- Two finger carriages of a robot gripper slide on this part, in opposite directions along y. Datum: gripper axis, z from the wrist pivot.
- Frame below, seats at z 120.4: ends 24 wide, |y| 77 to 91.5, M3 threads at (±6.3, ±85); legs at |x| 38.5 to 50.5, 15 wide, with pilots Ø8 x 1 and M3 threads at (±44.5, 0).
- Rollers Ø21, z 121 to 125, leave 24.3 between them in x and come as near as |y| 5.5.
- Glide strips above and below leave 5.2 in z, from z 120.3.
- Carriages, up to z 134, must stop at |y| 7.5 inward and, in a notch 18 wide, at |y| 77 outward.
- Fingers 15 wide meet over the middle, above z 134.
- Grip: 37 N, up to 86 mm above the rail's middle. For it a rack pulls each carriage inward with up to 60 N, 14 mm below that middle.
- Dry running, indoors; 50 a year.

Guide, stops and the tie to the frame's legs are one PLA print, solid throughout. It is printed flat, so that the rollers run on upright walls; supports stand under the bridge.

The running part is 24 x 5, which leaves 0.15 to each roller and 0.1 to each strip. Grip and rack turn the carriage the same way, with 37 x 0.086 + 60 x 0.014 = 4.0 N m. If one section took all of it, the stress would be 4,000 / (24 x 5² / 6) = 40 MPa. That is high for PLA, and the reason for full infill.

A bridge across the middle, 15 wide, reaches both side legs. Its flanks stop the carriages at |y| 7.5, and its top at z 133.6 stays 0.4 under the fingers. It is open up to z 127 beside the rail, because the rollers run 2 mm in under it.

At each end a cap with a 17 mm nose stops the carriage at |y| 77 and houses the screw heads. The pilots sit in a hole and a slot, so their spacing may vary.

The model, in CadQuery:

```python
"""Gripper rail."""

import cadquery as cq

PLAY = 0.2  # on the diameter, round the frame's pilots
M3_HEAD = 6.2
M3_COARSE = 3.6
PIN_SLOT = 0.8
RAIL_W, RAIL_Z, RAIL_T, FRAME_TOP = 24, 120.4, 5, 134
POST_IN = 77
POST_OUT = 91.5
CAP_NOSE = 17
CAP_TOP = 135
BRIDGE_W, BRIDGE_IN, BRIDGE_OUT, BRIDGE_Z, BRIDGE_PILOT = 15, 38.5, 50.5, 127, 8
FRAME_SCREWS = [(x, y) for x in (-6.3, 6.3) for y in (-85, 85)]
BRIDGE_SCREWS = [(x, 0) for x in (-44.5, 44.5)]


def level(z):
    """The horizontal workplane at height z."""
    return cq.Workplane("XY", origin=(0, 0, z))


cap = (
    level(RAIL_Z)
    .polyline([
        (RAIL_W / 2, POST_OUT),
        (RAIL_W / 2, POST_IN + 6),
        (CAP_NOSE / 2, POST_IN),
        (-CAP_NOSE / 2, POST_IN),
        (-RAIL_W / 2, POST_IN + 6),
        (-RAIL_W / 2, POST_OUT),
    ])
    .close()
    .extrude(CAP_TOP - RAIL_Z)
)

bridge = level(RAIL_Z).rect(2 * BRIDGE_OUT, BRIDGE_W).extrude(FRAME_TOP - 0.4 - RAIL_Z)

# the rollers pass under the bridge
roller_gaps = (
    level(RAIL_Z)
    .pushPoints([(side * (RAIL_W / 2 + BRIDGE_IN) / 2, 0) for side in (-1, 1)])
    .rect(BRIDGE_IN - RAIL_W / 2, BRIDGE_W)
    .extrude(BRIDGE_Z - RAIL_Z)
)

rail = (
    level(RAIL_Z)
    .rect(RAIL_W, 2 * POST_OUT)
    .extrude(RAIL_T)
    .union(cap)
    .union(cap.mirror("XZ"))
    .union(bridge)
    .cut(roller_gaps)
)

rail = (
    rail.copyWorkplane(level(CAP_TOP))
    .pushPoints(FRAME_SCREWS)
    .cboreHole(M3_COARSE, M3_HEAD, CAP_TOP - (RAIL_Z + 6))
    .copyWorkplane(level(FRAME_TOP))
    .pushPoints(BRIDGE_SCREWS)
    .cboreHole(M3_COARSE, M3_HEAD, FRAME_TOP - (RAIL_Z + 7))
)

# a round hole places the piece, and a slot in line with it keeps the piece from turning
pilot = BRIDGE_PILOT + PLAY
pilot_hole = level(RAIL_Z).pushPoints(BRIDGE_SCREWS[:1]).circle(pilot / 2).extrude(1)
pilot_slot = level(RAIL_Z).pushPoints(BRIDGE_SCREWS[1:]).slot2D(PIN_SLOT + pilot, pilot).extrude(1)

result = rail.cut(pilot_hole).cut(pilot_slot)
```
